The last joint of a robot thumb needs a bearing. The thumb's tip is aluminium and ends in a tongue 10 mm wide, with a round hub of 3.6 mm radius and a 3.6 mm reamed bore right through. The tongue sits in a fork 10.3 mm wide. A hardened pin, 2 mm across, is fixed in the fork and passes through the hub.

The tip turns 61.5 degrees on the pin each time the hand closes. A pinch puts 15 N on the pad, and the link that bends the tip adds about 32 N, so reckon with 47 N on the joint. Side play is set by tongue and fork, and the bearing must not interfere with it. The joint is greased at assembly and covered by nothing. Wobble shows directly at the fingertip, so guide the pin over a good length. Yearly need: 1,500.

Hardened steel would wear an aluminium bore, so the hub gets a bronze liner, turned from bar and pressed in.

Length is what limits wobble. I use 8.4 mm of the tongue's 10. The bush then ends 0.8 mm inside each face, so only the tongue meets the fork, even if the bush is pressed in a few tenths off centre.

Over that length the pressure is 47 / (2 × 8.4) = 2.8 MPa, very little for phosphor bronze. Wear should be slow even if the grease picks up dust.

The outside is 3.62 mm, a light press fit in the 3.6 mm bore, with 0.3 mm chamfers at both ends, so it can go in either way. The bore is 2.03 mm, 0.03 mm over the pin. That leaves a bronze wall of 0.8 mm, stiff enough to press. A flange would use up the fork's side play, so there is none.

CAD program (CadQuery, mm):

```python
"""Joint bush."""

import cadquery as cq

PIN_D, PIN_PLAY, JOINT_BUSH = 2, 0.03, (3.6, 8.4)
PRESS = 0.02
LEAD_IN = 0.3  # chamfer round the outside of both ends

result = (
    cq.Workplane("XY")
    .circle((JOINT_BUSH[0] + PRESS) / 2)
    .circle((PIN_D + PIN_PLAY) / 2)
    .extrude(JOINT_BUSH[1])
    .faces("<Z or >Z")
    .edges(cq.selectors.RadiusNthSelector(-1))
    .chamfer(LEAD_IN)
)
```
